- One pole of a mobile robot's charging point. A dock's sprung pad presses on it whenever the robot backs in.
- 29.2 V, 8 A, from the dock. The robot's 10 A fuse comes after the contact and does not guard it.
- It is mounted in an insulating block 24 thick, through a 6.6 hole. Datum: the block's outer face.
- The robot's plastic skin lies about 7 outside that face and has a notch here. The notch leaves 12.5 above the contact's axis and 13 to the outer side. The other pole is 54 away. The top of the robot's steel floor lies 9.5 below the axis, and its edge 0.3 outside the block's face.
- The lead ends in an M6 ring lug behind the block, and must come off without loosening the contact.
- Indoor dust, many dockings a day.
- Two per robot, 200 a year.

Brass C360 conducts well and turns cleanly, so the contact is made from bar in one piece, thread included. Nickel plating keeps the face from tarnishing.

The head is 16 across and 12 high. It stands 5 proud of the skin, so the dock's pad meets metal before plastic. In the notch it keeps 4.5 above and 5 to the side, and 38 to the other pole's head. Below, it keeps 1.5 to the steel floor, or 1.2 if the stem lies low in its hole, which is enough for 29.2 V in dry dust. Its rim has a 1 mm chamfer, so a pad that arrives off-centre slides on.

The M6 stem is 34 long. The block takes 24, a full nut 5.2 and a thin nut 3, which leaves 1.8 for the ring lug between the two nuts. The first nut holds the contact, and the second only the lead. At 8 A the thread's core of about 18 mm² carries 0.45 A/mm², so heating is no concern.

The model, in CadQuery:

```python
"""Charging contact."""

import cadquery as cq

CONTACT_D, CONTACT_H, CONTACT_STEM = 16, 12, 34


def turned(*profile):
    """A solid of revolution about z from (radius, z) points."""
    return cq.Workplane("XZ").polyline(profile).close().revolve(360, (0, 0), (0, 1))


r = CONTACT_D / 2

result = turned((0, -CONTACT_STEM), (2.3, -CONTACT_STEM), (3, 0.7 - CONTACT_STEM), (3, 0), (r, 0), (r, CONTACT_H - 1), (r - 1, CONTACT_H), (0, CONTACT_H))
```
